This pin is the main pivot of a folding corkscrew, and it holds the fulcrum, the handle and the knife together for good.

Datum: the tool's middle plane. The fulcrum's cheeks are outermost, each 1.2 mm thick, with outer faces 5.25 mm from the datum. Inside them come the handle's walls, centred 2.8 mm from the datum and lined with bushes, and a 1.5 mm knife in the middle. All the bores are 2.9 mm. Bowed washers push the cheeks outward lightly.

In use the cheeks push one way and the handle's walls the other, with 400 N in total, or 530 N at overload. Everything must still turn freely after assembly. The pin's ends show and rub in a pocket, and the closed tool may be 15 mm thick. Wet hands and wine. 300,000 a year.

A cold-headed rivet is the cheapest permanent pivot at this number. It is drawn 304 stainless wire, not annealed, with a yield of about 450 MPa.

The shank is 2.8 mm, for 0.1 mm of play in the bores. Shear is 530 / (2 × 6.16) = 43 MPa. Bending decides: half the load acts over 1.85 mm between cheek and wall, so 265 × 1.85 / 2.16 = 227 MPa, half of yield.

The shank is 10.5 mm long between the heads, the width over the cheeks. The second head is formed at assembly to a set height, which leaves the joint free.

Both heads are 3.5 mm across and 1.1 mm high, with rounded edges for the pocket. They bring the width to 12.7 mm. They overlap the hole by only 0.3 mm all round, which is enough for the washers' light push but not for prising the cheeks apart.

CAD program (OpenSCAD, mm):

```openscad
// Main rivet.

$fn = 96;

RIVET_D = 2.8;
MAIN_HEAD = [3.5, 1.1, 2.2];  // across, high, top
WASHER_GAP = 0.5;  // squeezed to this, the washers hold the fulcrum where it is put
HANDLE_T = 1.5;
SLOT_W = 4.1;
HEAD_W = SLOT_W + 2 * HANDLE_T;
LINK_T = 1.2;
FORK_W = HEAD_W + 2 * WASHER_GAP;
LINK_W = FORK_W + 2 * LINK_T;

function unit(v) = v / norm(v);
function xy(c) = [c[0], c[1]];

// Points of the arc that rounds corner p, counterclockwise from a to b.
function rounded(a, p, b, radius) =
    let (
        u = unit(a - p),
        v = unit(b - p),
        half = acos(u * v) / 2,
        centre = p + unit(u + v) * radius / sin(half),
        start = atan2(u[0], -u[1]),
        sweep = 180 - 2 * half,
        steps = ceil($fn * sweep / 360)
    )
    [for (i = [0 : steps])
        let (angle = start + sweep * i / steps)
        centre + radius * [cos(angle), sin(angle)]];

// A face through convex corners [x, y, radius], counterclockwise.
module outline(corners) {
    n = len(corners);
    polygon([
        for (i = [0 : n - 1])
            let (
                p = xy(corners[i]),
                a = xy(corners[(i + n - 1) % n]),
                b = xy(corners[(i + 1) % n]),
                radius = corners[i][2]
            )
            each (radius > 0 ? rounded(a, p, b, radius) : [p])
    ]);
}

module domed_rivet(across, high, top) {
    seat = LINK_W / 2;

    module head()
        rotate_extrude()
            outline([
                [0, seat, 0],
                [across / 2, seat, 0],
                [across / 2, seat + high / 2, 0.6],
                [top / 2, seat + high, 1],
                [0, seat + high, 0]
            ]);

    union() {
        // the shank runs on into the middle of both heads
        cylinder(d = RIVET_D, h = LINK_W + high, center = true);
        head();
        mirror([0, 0, 1]) head();
    }
}

domed_rivet(MAIN_HEAD[0], MAIN_HEAD[1], MAIN_HEAD[2]);
```
